Under each lifting pad of our rack-carrying robot sits a plate that joins the pad to its jack. There are four jacks, so 200 plates a year. Datum is the jack's axis, x forward, y sideways.

Below: the lifting screw ends in a 46 mm flange with a 16 mm pilot, 5 mm high, and three M6 threads on a 35 mm circle, one of them on the x axis. Two guide pins at y = ±52 end in 34 mm flanges with 14 mm pilots and M10 threads. All flange tops are level, 12 mm below the pad.

Above: a pad of 128 × 188 × 8 mm with two M6 screws at opposite corners, (±54, ±75). Right and left pads use opposite diagonals. The deck opening is 131 × 191 mm with 25.5 mm corners.

The worst load is 5.5 kN from an 80 mm wide rail along x, up to 15 mm off centre. Spills reach it.

The gap between flanges and pad sets the thickness, so this is a flat 12 mm plate of S235, laser-cut to 127 × 187 mm. That is half a millimetre inside the pad all round, so the steel never touches the deck opening.

The rail's load overhangs the screw's flange by 40 mm along x: 5.5 kN × 40.5/127 = 1.75 kN at a 20 mm lever, 35 N m. Counting only the 80 mm under the rail, that is about 18 MPa, so mild steel is enough.

The 16 mm hole and the two 14 mm holes are reamed to fit the pilots, which hold the plate square to the jack. All screws from above are countersunk, because the pad lies flat on them. Four M6 threads instead of two let the same plate take a right or a left pad. It is zinc plated against spills.

CAD program (OpenSCAD, mm):

```openscad
// Pad carrier.

$fn = 96;

PAD = [128, 188];
PAD_R = 24;
PAD_SCREW = [54, 75];
GUIDE_Y = 52;
CARRIER_T = 12;
FLANGE_BOLT_R = 17.5;
SIDES = [-1, 1];
CLEAR = 6.6;  // M6
eps = 0.01;

module corners(dx, dy) {
    for (i = SIDES, j = SIDES) translate([i * dx, j * dy]) children();
}

module ring(r, count) {
    for (k = [0 : count - 1]) rotate(360 * k / count) translate([r, 0]) children();
}

module plain(d, depth) {
    translate([0, 0, -eps]) cylinder(h = depth + 2 * eps, d = d);
}

// Holes for ISO 10642 heads.
module sunk(m, depth, d) {
    sink = 2.24 * m;
    head = (sink - d) / 2;
    plain(d, depth);
    translate([0, 0, depth - head])
        cylinder(h = head + eps, r1 = d / 2, r2 = sink / 2 + eps);
}

module carrier() {
    difference() {
        linear_extrude(CARRIER_T)
            offset(r = PAD_R - 0.5)
                square([PAD[0] - 2 * PAD_R, PAD[1] - 2 * PAD_R], center = true);

        plain(16, CARRIER_T);
        for (s = SIDES) translate([0, s * GUIDE_Y]) sunk(10, CARRIER_T, 14);
        ring(FLANGE_BOLT_R, 3) sunk(6, CARRIER_T, CLEAR);
        corners(PAD_SCREW[0], PAD_SCREW[1]) plain(6, CARRIER_T);  // M6 threads
    }
}

carrier();
```
